- Carries the axle of a twin roller and tensions the rubber belt that runs over it. A tracked robot has eight; 1,200 a year.
- Datum: roller axis along z, belt middle at z = 0, +x toward the belt.
- It slides on a flat face at z = 0 that ends at x = -28. Two stainless M4 button screws stand in that face at x = -35, y = ±9. In half the places the face is the floor of a groove 32 wide and 2 deep, in a plate that reaches down to z = -4. In the other half it has no groove and is the top of a block 28 wide and 37 deep.
- Travel: 8 mm outward and 4 mm back.
- An M5 jack bolt along x, 7 above the face, pushes at x = -50. Its head is 8 across flats.
- Two 688 bearings (8 x 16 x 5), with outer faces at z = ±10.
- The rollers are 54 across. Their rims begin at z = ±5 and are hollow inside a diameter of 46.
- Load: 200 N across the slide at the roller, outdoors in mud.

The load acts up to 43 mm ahead of the screws and tries to twist the slider in its plane. A flat plate of 7075 aluminium, milled from two sides, resists that well. It is 4 mm thick, which leaves 1 mm to the roller rims. Its tail is 31.6 mm wide, with straight sides from x = -47 to -28, and has 0.4 mm of play in the groove, which guides it.

On a block without a groove, only the grip of the two screws, 18 mm apart, would hold the twist of 200 N x 43 mm = 8.6 N m. That takes about 490 N at each screw. A stainless M4 tightened to 2 N m clamps with about 2.5 kN, which at a friction of 0.15 holds only 375 N, so the slider could swing. The block's designer is therefore asked for the same groove, 32 wide and 2 deep, between two walls 3 thick that stand on the face and make the block 38 wide. The screws stay stainless.

With the slider 8 mm out, the groove still holds 11 mm of the straight sides, and the load acts 36 mm ahead of its end. Even without the screws' grip, a wall takes at most 200 N x 47 / 11 = 855 N. Spread over 4 mm of its length, that bends the wall with about 140 MPa, half of what 6061 aluminium bears. The play lets the roller move 1.5 mm sideways; a tail that tapers from its end would allow about 4 mm.

The bearings sit in a boss 21 mm across and 20 mm long, centred on the belt's middle so that both rollers load it evenly. Each seat is 5 deep and 0.015 under size for a press fit, with a 14 mm bore between them that leaves a shoulder for both outer rings.

Two slots 4.5 wide run from x = -43 to -31, which allows the 8 and 4 mm of travel. On the blocks, though, the inner roller would meet an end at x = -28 after 1 mm back, 3 mm short of the need. The block's designer is therefore also asked to move the end wall back to x = -32 below z = -4, which leaves the roller 1 mm at the end of its travel. At the tail a lug 6 mm long rises to z = 11, so the jack bolt at z = 7 meets it squarely.

The part in CadQuery (millimetres):

```python
"""Tension slider."""

import math
import cadquery as cq


def polar(r, angles, about=(0, 0)):
    return [(about[0] + r * math.cos(math.radians(a)), about[1] + r * math.sin(math.radians(a))) for a in angles]


CLEAR = {2: 2.4, 2.5: 2.9, 3: 3.4, 4: 4.5, 5: 5.5, 6: 6.6, 8: 9}
TIGHT = 0.015
BEARINGS = {"688": (8, 16, 5)}  # bore, outside, width
ROLLER_BOSS_D = 21
ROLLER_BOSS = 10
SLIDER_L, SLIDER_W, SLIDER_SCREWS, SLACKEN, TIGHTEN = 50, 32, [(-35, -9), (-35, 9)], 4, 8
JACK_Z = 7
FACE_END = -28  # of the face that it slides on
FRAME_T = 8


def wraps(circles):
    """For circles (u, v, r) in anticlockwise order: the angles between which a taut band lies on each."""
    leave = [math.degrees(math.atan2(b[1] - a[1], b[0] - a[0]) - math.acos((a[2] - b[2]) / math.dist(a[:2], b[:2]))) for a, b in zip(circles, circles[1:] + circles[:1])]
    return [(a, a + (b - a) % 360) for a, b in zip(leave[-1:] + leave, leave)]


def band(circles):
    arcs = [polar(r, (a, (a + b) / 2, b), (u, v)) for (u, v, r), (a, b) in zip(circles, wraps(circles))]
    outline = cq.Workplane("XY").moveTo(*arcs[0][0]).threePointArc(*arcs[0][1:])
    for start, middle, end in arcs[1:]:
        outline = outline.lineTo(*start).threePointArc(middle, end)
    return outline.close()


def roller_boss(body):
    """Two seats for 688 bearings, with a shoulder between them."""
    _, outside, width = BEARINGS["688"]
    seat_r = (outside - TIGHT) / 2
    shoulder_r = outside / 2 - 1
    lead_in = 0.5
    boss = cq.Workplane("XY").circle(ROLLER_BOSS_D / 2).extrude(ROLLER_BOSS, both=True)
    bore = (
        cq.Workplane("XZ")
        .polyline([
            (0, -ROLLER_BOSS),
            (seat_r + lead_in, -ROLLER_BOSS),
            (seat_r, lead_in - ROLLER_BOSS),
            (seat_r, width - ROLLER_BOSS),
            (shoulder_r, width - ROLLER_BOSS),
            (shoulder_r, ROLLER_BOSS - width),
            (seat_r, ROLLER_BOSS - width),
            (seat_r, ROLLER_BOSS - lead_in),
            (seat_r + lead_in, ROLLER_BOSS),
            (0, ROLLER_BOSS),
        ])
        .close()
        .revolve(360, (0, 0), (0, 1))
    )
    return body.union(boss).cut(bore)


edge = SLIDER_W / 2 - 3.2
slider = band([(0, 0, 13), (FACE_END, edge, 3), (3 - SLIDER_L, edge, 3), (3 - SLIDER_L, -edge, 3), (FACE_END, -edge, 3)]).extrude(FRAME_T / 2)  # its straight sides run in the groove
slider = slider.union(
    cq.Workplane("XY", origin=(3 - SLIDER_L, 0, FRAME_T / 2))
    .rect(6, 9)
    .extrude(JACK_Z + 4 - FRAME_T / 2)
)  # the jack bolt bears here
slider = roller_boss(slider)

jack_slot = cq.Workplane("XY").center(-35.5, 0).slot2D(5 + 7, 7).extrude(FRAME_T / 2)
screw_slots = (
    cq.Workplane("XY")
    .pushPoints([(x + (SLACKEN - TIGHTEN) / 2, y) for x, y in SLIDER_SCREWS])
    .slot2D(TIGHTEN + SLACKEN + CLEAR[4], CLEAR[4])
    .extrude(FRAME_T / 2)
)
slider = slider.cut(jack_slot).cut(screw_slots)

result = slider
```
